A robot's caster turns on an upright pin that stands in the floor. This part holds the pin a second time, 45 mm higher, so that the floor does not have to take its bending.

Datum is the pin's axis. The pin is 10 mm in diameter and threaded at the top. A wall stands 14 mm ahead and another 13 mm behind, each 2 mm thick, with slots 16.2 mm wide and 2.2 mm high centred on the pin. A distance tube of 16 mm outside diameter presses from below; a 20 mm washer and a nut press from above with about 500 N. In a pothole the pin pushes sideways with 65 N. Dry interior, one piece a year.

The slots ask for a flat 2 mm piece, and the load is small, so plywood cut by laser is enough.

It is 27 mm long between the walls and 20 mm wide, the same as the washer, which therefore has wood under its full width. A tab 16 mm wide at each end passes through its wall and finishes flush with the far face. The shoulders beside the tabs bear on the walls, so a push forward or back does not rely on the glue.

The hole is 10.2 mm, which lets the pin pass freely. Beside it 4.9 mm of wood remains on each side. Across that section 65 N gives 65 / (9.8 × 2) = 3.3 MPa, little for plywood. The nut's force passes straight through into the tube and does not bend the shelf.

CAD program (CadQuery, mm):

```python
"""Caster shelf."""

import cadquery as cq

PLY = 2
REAR = 288
CASTER_WALL_X = 257
SHELF_HALF = 10
SHELF_TAB = 8
SWIVEL_X = 273
SLEEVE_BORE = 10.2

length = REAR - CASTER_WALL_X
mid_x = (CASTER_WALL_X + REAR) / 2 - SWIVEL_X

result = (
    cq.Workplane("XY")
    .moveTo(mid_x, 0)
    .rect(length - 2 * PLY, 2 * SHELF_HALF)
    .extrude(PLY)
    .moveTo(mid_x, 0)
    .rect(length, 2 * SHELF_TAB)
    .extrude(PLY)
    .faces(">Z")
    .workplane(origin=(0, 0, 0))
    .hole(SLEEVE_BORE)
)
```
